Each end plate of a shredder's drive deck has a round hand hole of 110, through which a spanner reaches the stud of a levelling foot. Design the cover that shuts this hole against dust and chips and comes off with hand tools. From the hole's centre, the end plate's flat face reaches 105 up, 95 down and 175 out. Toward the outside the upper corner is cut off at 45°, 106 from the centre; toward the machine 235 is free. The plate is 10 thick, and the front and rear ends of the deck are mirror images. Nothing loads the cover. With two on every machine, 80 are needed a year.

Front and rear ends are mirror images, so the cover is kept flat with plain holes. Turned over, the same piece fits the other end, and all 80 a year come from one laser program.

It is 2 mm S235, powder coated, since it only keeps dirt out. Its outline follows the deck's top and sloping corner 5 to 7 inside their edges. At its narrowest, below the hole, it still laps the end plate by 35.

Five M8 button-head screws go into threads in the end plate, which at 10 thick has enough metal for them. Three stand along the slope and two along the inner edge, all 20 to 21 from the cover's edge and well clear of the hand hole. The cover's holes are 9, so it needn't be aligned with care. The corners are rounded to 12.

CAD program (CadQuery, mm):

```python
"""Deck cover, drawn in the machine's coordinates: the hand hole's centre is at x = -1105, z = 225. Outside is toward -x, and z points up."""

import cadquery as cq

CLEAR = {4: 4.5, 5: 5.5, 6: 6.6, 8: 9, 10: 11, 12: 13.5, 16: 17.5, 20: 22, 24: 26}
DECK_COVER, DECK_COVER_T = [(-1000, 135), (-1000, 325), (-1145, 325), (-1265, 205), (-1195, 135)], 2
DECK_COVER_HOLES = [(-1235 + 50 * k, 205 + 50 * k) for k in range(3)] + [(-1020, 305), (-1020, 155)]

part = (
    cq.Workplane("XZ")
    .polyline(DECK_COVER)
    .close()
    .extrude(DECK_COVER_T)
    .edges("|Y")
    .fillet(12)
    .faces("<Y")
    .workplane(origin=(0, 0, 0))
    .pushPoints(DECK_COVER_HOLES)
    .hole(CLEAR[8])
)

result = part
```
